- Function: the long side of the flange on which a transformer tank's cover is bolted and sealed.
- Datum: the tank's centre, x lengthwise, y across.
- Below: the tank's upright wall plate, 4 thick, at y 204 to 208.
- Above: a stop bar 4 square at y 204 to 208, and a nitrile gasket from y 210 to 241, squeezed from 5 to 4.
- Bolts: twelve M10 at y 225, 83.1 apart, centred on x 0, with 20 mm washers underneath. At the rear, a copper earth link 25 wide replaces one washer and needs bare metal.
- Ends: the short sides' rims begin at x ±517.
- The cover's edge is at y 254.
- Load: the squeezed gasket pushes back with about 1 MPa. It must stay evenly squeezed between bolts.
- Outdoors, oil-tight for decades.
- 800 a year.

This is a beam that the bolts hold every 83 mm while the gasket pushes it down in between.

- **Section 45 x 6:** the gasket's 31 mm at 1 MPa gives 31 N/mm. Beside a bolt hole, where 33 of the width is left, the stress is (31 x 83² / 12) / (33 x 6² / 6) = 90 MPa, of S235's 235. Midway between bolts the bar sags by about 0.02 mm, little beside the gasket's 1 mm of squeeze.
- **Width:** it runs from y 202 to 247. That covers the wall plate and stop bar, and leaves 6 outside the gasket, still under the cover.
- **Length 1,034:** it fits between the short rims.
- **Holes of 12** for M10 leave 2 mm of play, as the rim is welded into a frame and may pull a little.
- **Process:** flat bar comes in this section, so it is only sawn and drilled in a jig. The earth link's seat stays unpainted.

The part in build123d (millimetres):

```python
"""Side rim. The origin is the middle of its underside, at x 0, y 224.5 from the tank's centre; y points outward."""

from build123d import *

RIM_T = 6
RIM_BAR = 45
RIM_L = 1124
RIM_W = 494
BOLTS_L = 1080
BOLTS_W = 450
BOLTS_ALONG = 14
BOLT_HOLE = 12
SIDE_BOLT_XS = [BOLTS_L * (i / (BOLTS_ALONG - 1) - 0.5) for i in range(1, BOLTS_ALONG - 1)]
length = RIM_L - 2 * RIM_BAR
width = RIM_BAR
thickness = RIM_T
holes = [(x, (BOLTS_W - RIM_W + RIM_BAR) / 2) for x in SIDE_BOLT_XS]
hole_d = BOLT_HOLE
corner = 0

with BuildPart() as piece:
    with BuildSketch() as face:
        Rectangle(length, width)
        if corner:
            fillet(face.vertices(), corner)
        if holes:
            with Locations(*holes):
                Circle(hole_d / 2, mode=Mode.SUBTRACT)
    extrude(amount=thickness)

result = piece.part
```
